Tools to ISO 9409-1-40-4-M6 have to be fixed to the output gear of a robot's last joint, by a part that also seals the gear's grease in. From the outer face of the gear's rigid ring, which is 60 mm across and 5 mm thick with eight plain M3 holes on a 54 mm circle, the tool face lies at 13 mm; M3 threads, 6 mm deep, follow behind the ring in a 64 mm drum whose rim is 3.5 mm below the same face. Tools bring four M6 screws on a 40 mm circle, a 25 mm spigot and a 6 mm pin on that circle, and are changed often; they weigh up to 5 kg and can be jerked with 35 N m, a 45 × 1.5 mm O-ring is at hand, and production is 20 a year.

Frequent tool changes wear threads, and these can be only 9 mm deep because there is grease behind them. I therefore turn the flange from 7075-T6, which is much stronger than 6061. A 35 N m jerk pulls two of the M6 screws with 35 / 0.0283 / 2 = 0.6 kN each.

The M6 holes are blind and flat-bottomed, which leaves 1.3 mm above the O-ring's room. The 25 H7 recess is 6 mm deep and the pin's hole 7 mm.

Eight M3 × 16 screws with sunk heads pass through the flange and the gear's ring into the drum. A skirt covers the ring and stops 0.2 mm short of the drum, so the clamping force stays on the ring. The O-ring is squeezed by 20%.

The standard's 50 mm outer boss is left off. Its edge would cut through the counterbores, which reach in to 48 mm. Tools centre in the recess instead.

The part in CadQuery (millimetres):

```python
"""Tool flange. z = 0 is the face of the motor's flange; the outer face of the gear's rigid ring lies at z = 34.5, and +z points to the tool."""

import cadquery as cq

LEAD_IN, BREAK = 0.5, 0.3
PITCH = {2: 0.4, 3: 0.5, 4: 0.7, 5: 0.8, 6: 1, 8: 1.25, 10: 1.5}
CORE = {2: 1.6, 3: 2.5, 4: 3.3, 5: 4.2, 6: 5, 8: 6.8}
CLEARANCE = {2: 2.4, 3: 3.4, 4: 4.5, 5: 5.5, 6: 6.6, 8: 9, 10: 11}
COUNTERBORE = {3: 6, 4: 8}

ring_d, ring_r, ring_screw = 60, 27, 3
cup_seat, cup_length, ring_t = 22, 12.5, 5
gear_end = cup_seat + cup_length
ring_at = gear_end - ring_t

BODY_FRONT = 47.5
TOOL_FACE = 90
DRUM_D = 64
ROLL_SINK = 5           # the roll motor's flange lies that far below the body's front
RING_RECESS = 1.5
SKIRT_GAP = 0.2
ORING_D = 48
ORING_ROOM = 1.2
TOOL_CIRCLE, TOOL_SCREW, TOOL_RECESS, TOOL_RECESS_T, TOOL_PIN = 40, 6, 25, 6, 6            # ISO 9409-1-40-4-M6
TOOL_THREAD, TOOL_PIN_DEPTH, TOOL_UNDER_HEAD = 9, 7, 5.9        # the tool's holes are blind

DRUM_END = ring_at + RING_RECESS                # in the drive's coordinates: outer face of the drum and of the drive cheek's boss
ROLL_FLANGE = BODY_FRONT - ROLL_SINK            # the roll motor's flange, from the centre
TOOL_TOP = TOOL_FACE - ROLL_FLANGE

# A cap on a wrist gear: its skirt hides the rigid ring, and its O-ring lies in a shallow room.
skirt = DRUM_END + SKIRT_GAP
room = gear_end + ORING_ROOM
floor = TOOL_TOP - TOOL_RECESS_T
half_section = [
    (DRUM_D / 2 - BREAK, skirt),
    (DRUM_D / 2, skirt + BREAK),
    (DRUM_D / 2, TOOL_TOP - 1),
    (DRUM_D / 2 - 1, TOOL_TOP),
    (TOOL_RECESS / 2 + LEAD_IN, TOOL_TOP),
    (TOOL_RECESS / 2, TOOL_TOP - LEAD_IN),
    (TOOL_RECESS / 2, floor),
    (0, floor),
    (0, room),
    (ORING_D / 2, room),
    (ORING_D / 2, gear_end),
    (ring_d / 2, gear_end),
    (ring_d / 2, skirt + BREAK),
    (ring_d / 2 + BREAK, skirt),
]
flange = cq.Workplane("XZ").polyline(half_section).close().revolve(360, (0, 0), (0, 1))

# ring screws
flange = (
    flange.faces(">Z").workplane(origin=(0, 0, 0))
    .polarArray(ring_r, 22.5, 360, 8)
    .cboreHole(CLEARANCE[ring_screw], COUNTERBORE[ring_screw], TOOL_TOP - gear_end - TOOL_UNDER_HEAD)
)

# tool screws: threads are plain, at their major diameter
flange = (
    flange.faces(">Z").workplane(origin=(0, 0, 0))
    .polarArray(TOOL_CIRCLE / 2, 45, 360, 4)
    .hole(TOOL_SCREW, TOOL_THREAD)
    .faces(">Z").workplane(origin=(0, 0, 0))
    .polarArray(TOOL_CIRCLE / 2, 45, 360, 4)
    .hole(CORE[TOOL_SCREW], TOOL_THREAD + 1.5 * PITCH[TOOL_SCREW])
)

# tool pin
flange = (
    flange.faces(">Z").workplane(origin=(0, 0, 0))
    .pushPoints([(TOOL_CIRCLE / 2, 0)])
    .hole(TOOL_PIN, TOOL_PIN_DEPTH)
)

result = flange
```
